Two of these hold the ends of a folding pull handle on the front of a power module, so 40,000 are needed yearly. Measure from the panel's front surface. The handle's end is a tongue 2.4 thick and 6 wide that turns on a 2 mm pin, 10 mm out, and reaches 3 mm past the pin. The corner of its end that lies next to the panel when folded is rounded to 3 mm about the pin, so that it can turn; the other corner is square. It swings 90 degrees, from flat across the panel to straight out, and has to stop at both ends. The handle's full 6 mm rod begins 4.4 mm from the pin. The panel is 2 mm thick in all, with a 3.4 hole countersunk at 90 degrees to 4.8 at the back, where a fan sits flat against it. If someone pulls on one side only, a single post takes the full 80 N.

The post is a headed pin of C10C, soft enough for its tail to be riveted, then chromed because hands touch it. It is 6.5 mm in diameter and 13 long.

A slot of 2.6 gives the tongue 0.2 of play and leaves cheeks 1.95 thick. The slot's floor is 6.95 from the panel, 0.05 short of the tongue's flat side and end. The tongue comes to rest on it both when folded and when straight out, so no separate stop is needed. The rim is rounded by 0.8, and the rod's shoulder passes clear of it.

The 3.3 mm tail fills the panel's thickness and ends in a flush cone of 4.8. At 80 N the tail sees 80 / 8.55 = 9 MPa, and the cheeks beside the pin hole 80 / 9.15 = 9 MPa. The size is set by the tongue and the pin, and for a straight pull the strength is ample.

CAD program (CadQuery, mm):

```python
"""Handle post, drawn as riveted. Before that its tail is straight, 3.3 in diameter and about 2.5 long."""

import cadquery as cq

T = 0.8
PLATE_T = 1.2
PANEL = T + PLATE_T
ROD = 6
POST_D, POST_L, POST_SLOT, POST_ROUND = 6.5, 13, 2.6, 0.8
PIN_D, PIN_Y = 2, 10
SLOT_FLOOR = PIN_Y - ROD / 2 - 0.05
RIVET_D, RIVET_HEAD = 3.3, 4.8  # each post's tail is riveted flush into the face plate

slot = (
    cq.Workplane("XY", origin=(0, 0, SLOT_FLOOR))
    .box(2 * POST_D, POST_SLOT, POST_L, centered=(True, True, False))
)
pin = (
    cq.Workplane("XZ", origin=(0, 0, PIN_Y))
    .circle(PIN_D / 2)
    .extrude(POST_D, both=True)
)
rivet = (
    cq.Workplane("XZ")
    .polyline([
        (0, 0),
        (RIVET_D / 2, 0),
        (RIVET_D / 2, -PANEL + (RIVET_HEAD - RIVET_D) / 2),
        (RIVET_HEAD / 2, -PANEL),
        (0, -PANEL),
    ])
    .close()
    .revolve(360, (0, 0, 0), (0, 1, 0))
)

post = (
    cq.Workplane("XY")
    .circle(POST_D / 2)
    .extrude(POST_L)
    .faces(">Z")
    .edges()
    .fillet(POST_ROUND)
    .cut(slot)
    .cut(pin)
    .union(rivet)
)

result = post
```
